A robot arm's round foot has to stand on a square column that is narrower than its bolt circle. Design the piece between them.

Origin on the common axis, at the foot's underside.

- Foot, above: 248 mm across, with a 176 mm bore, 5 mm deep, to centre it. Six M10 screws come down on a 210 mm circle at -45, 15, 75, 105, 165 and 225°, and reach 11 mm below the foot's underside. An 8 mm dowel, 20 mm long and half of it in the foot, sits at radius 108 mm, 45°. The foot is hollow inside, 172 mm wide.
- Column, below: a bare machined face 150 mm square, with M12 threads at x, y = ±50 mm. Two 12 mm dowels stand 12 mm out of it at x = 0, y = ±55 mm.
- Inside the foot, a wire clip needs an M4 thread at x = 34, y = 0.

The base joint twists the piece with up to 1100 N m, and the arm tips it with as much. Dry hall; 300 a year.

The foot's screws fall at or outside the column's edge, so the plate must spread the load by bending. I turn it from a slice of C45 bar, to 250 mm across and 16 mm thick under its pilot, and zinc plate it.

If the six M10 were evenly spaced, the tipping moment would pull the worst with 2 × 1100 / (6 × 0.105) = 3.5 kN. But they leave a 90° gap, and reckoned about the screws' own centre, at y = 18 mm, the two beside it take up to 4.1 kN. The threads go right through the plate, and the screws fill 11 mm of them, 1.1 diameters, which is enough in C45.

A 4 mm high pilot on top enters the foot's bore with 0.12 mm of play. The four M12 heads stand on it, inside the hollow foot. Their holes are 13.5 mm, so these screws don't locate anything. The two reamed 12 mm holes do: at 110 mm apart each dowel takes 10 kN, or 88 MPa in shear, even if friction gives nothing.

The 8 mm dowel hole is blind, 11 mm deep, and sets the arm's angle.

CAD program (FreeCAD, mm):

```python
"""Arm plate."""

import math
import FreeCAD as App
import Part
from FreeCAD import Vector

PITCH = {2: 0.4, 3: 0.5, 4: 0.7, 5: 0.8, 6: 1, 8: 1.25, 10: 1.5, 12: 1.75, 16: 2}
CLEAR = {2: 2.4, 3: 3.4, 4: 4.5, 5: 5.5, 6: 6.6, 8: 9, 10: 11, 12: 13.5, 16: 17.5}
SPIGOT_FIT = 0.12
TIE_EAR = (11, 2)
TIE_SCREW = (4, 10)
BASE_TIE_X = 45
FOOT_BORE = 176
FOOT_PCD, FOOT_BOLTS = 210, (-45, 15, 75, 105, 165, 225)  # diameter and angles: 60 apart, but for 30 at +y and 90 at -y
DOWEL_D, DOWEL_AT, DOWEL_HOLE = 8, (108, 45), 11  # radius and angle; depth of its blind hole at each end
ARM_PLATE_D, ARM_PLATE_T, ARM_PLATE_SCREWS = 250, 16, 100
CAP_DOWEL = (12, 24)
CAP_DOWELS = [(0, -55), (0, 55)]


def polar(r, angle):
    return r * math.cos(math.radians(angle)), r * math.sin(math.radians(angle))


def half_section(points):
    return Part.Face(Part.makePolygon([Vector(x, 0, z) for x, z in [*points, points[0]]]))


def revolve(points):
    return half_section(points).revolve(Vector(0, 0, 0), Vector(0, 0, 1), 360)


def TappedHole(m, depth):
    """A blind thread of size m into -z; its core hole goes two pitches further and ends in the drill's point."""
    core, bottom = (m - PITCH[m]) / 2, depth + 2 * PITCH[m]
    return revolve([(0, 0), (0, -bottom - 0.6 * core), (core, -bottom), (core, -depth), (m / 2, -depth), (m / 2, 0)])


def Bore(d, depth):
    """A plain hole from z = 0 into -z."""
    return Part.makeCylinder(d / 2, depth, Vector(0, 0, -depth))


def PinHole(d, depth):
    """A blind reamed hole into -z that ends in the drill's point."""
    return revolve([(0, 0), (0, -depth - 0.3 * d), (d / 2, -depth), (d / 2, 0)])


def arm_plate_section():
    r, pilot = ARM_PLATE_D / 2, (FOOT_BORE - SPIGOT_FIT) / 2
    return [(0, -ARM_PLATE_T), (r - 1, -ARM_PLATE_T), (r, 1 - ARM_PLATE_T), (r, -1), (r - 1, 0), (pilot, 0), (pilot, 3), (pilot - 1, 4), (0, 4)]


def base_tie_seat():
    return App.Placement(Vector(BASE_TIE_X, 0, 4), App.Rotation(Vector(0, 0, 1), 90))


plate = revolve(arm_plate_section())
holes = []
for x in (-ARM_PLATE_SCREWS / 2, ARM_PLATE_SCREWS / 2):
    for y in (-ARM_PLATE_SCREWS / 2, ARM_PLATE_SCREWS / 2):
        holes.append(Bore(CLEAR[12], ARM_PLATE_T + 4).translated(Vector(x, y, 4)))
for x, y in CAP_DOWELS:
    holes.append(Bore(CAP_DOWEL[0], ARM_PLATE_T + 4).translated(Vector(x, y, 4)))
for angle in FOOT_BOLTS:
    holes.append(Bore(10, ARM_PLATE_T).translated(Vector(*polar(FOOT_PCD / 2, angle), 0)))
holes.append(PinHole(DOWEL_D, DOWEL_HOLE).translated(Vector(*polar(*DOWEL_AT), 0)))
holes.append(TappedHole(*TIE_SCREW).translated(base_tie_seat().multVec(Vector(0, TIE_EAR[0], 0))))

result = plate.cut(holes)
Part.show(result)
```
